Inside a 400 bar liquid valve, a ceramic disc must be held and sealed against a steel stator, with six liquid ways passing between them.

Datum is the back of the disc. The stator's flat nose, 20 mm across, lies 2 mm above it. The disc is 17.08 mm in diameter and 3 mm thick, and touches with a raised land of 7.2 mm. Its front face must stay free for a rotor. All ways are 0.45 mm, at radius 2.5 mm, every 60° from 0°. In the disc's back, a groove 0.5 mm wide and 0.45 mm deep runs along that radius from the way at 180° to a seventh hole, in the disc only, at 219°. It must be covered and sealed.

Three 2.5 x 8 mm dowels at radius 7 mm, at 30°, 150° and 250°, carry up to 1 N m. They enter keyways 1.9 mm deep in the disc and holes 4.5 mm deep in the stator. The surrounding bore is 21 mm. Face load is 2,100 to 2,800 N. Expect solvents, pH 2 to 9, up to 80 °C. We build 1,000 valves a year, with one each.

Ceramic against steel would need two nearly perfect faces. A layer of PEEK between them gives a little and seals on both, and it resists the liquids.

The load must be concentrated to seal. The stator side has a land of 7.2 mm, raised 0.3 mm, to match the disc's own land. At the least load, 2,100 N, it still presses with 2,100 / 40.7 = 52 MPa, against 40 MPa of liquid. At 2,800 N it carries 69 MPa. Between a way and the land's edge 0.87 mm remains. Over the disc's groove the holder is plain, with no seventh hole, so the same load covers and seals it. The seal is narrowest there: 0.44 mm, between the groove's end and the way at 240°.

A rim 2.2 mm deep and 1.5 mm thick grips the disc with 0.08 mm of interference. It ends 0.8 mm short of the disc's front, clear of the rotor.

The dowels are pressed into 2.45 mm holes, so the parts stay together in assembly. Their uneven spacing allows only one position.

It is turned from rod, drilled, and lapped on the stator side last.

The model, in build123d:

```python
"""Face holder."""

from math import cos, radians, sin
from build123d import *

PORT_R = 2.5
PASSAGE = 0.45
PORT = {n: (n - 5) % 6 * 60 for n in range(1, 7)}  # 2 pump, 3 column, 1 and 4 loop, 5 and 6 vents
FACE_D = 17
BACK_LAND_D = 7.2
LAND_H = 0.3
HOLDER_D, HOLDER_L, RIM_L, HOLDER_PIN_R, HOLDER_PINS = 20, 2, 2.2, 7, (30, 150, 250)
HOLDER_PIN_HOLE = 2.45


def polar(r, angle):
    return r * cos(radians(angle)), r * sin(radians(angle))


def circle_of(r, angles, z=0):
    return [Pos(*polar(r, a), z) for a in angles]


with BuildPart() as holder:
    with BuildSketch(Plane.XZ):  # the rim grips the ceramic
        Polygon((0, 0), (FACE_D / 2, 0), (FACE_D / 2, -RIM_L), (HOLDER_D / 2, -RIM_L), (HOLDER_D / 2, HOLDER_L - LAND_H),
                (BACK_LAND_D / 2, HOLDER_L - LAND_H), (BACK_LAND_D / 2, HOLDER_L), (0, HOLDER_L), align=None)
    revolve(axis=Axis.Z)
    with Locations(*circle_of(PORT_R, PORT.values())):
        Hole(PASSAGE / 2)
    with Locations(*circle_of(HOLDER_PIN_R, HOLDER_PINS)):
        Hole(HOLDER_PIN_HOLE / 2)

result = holder.part
```
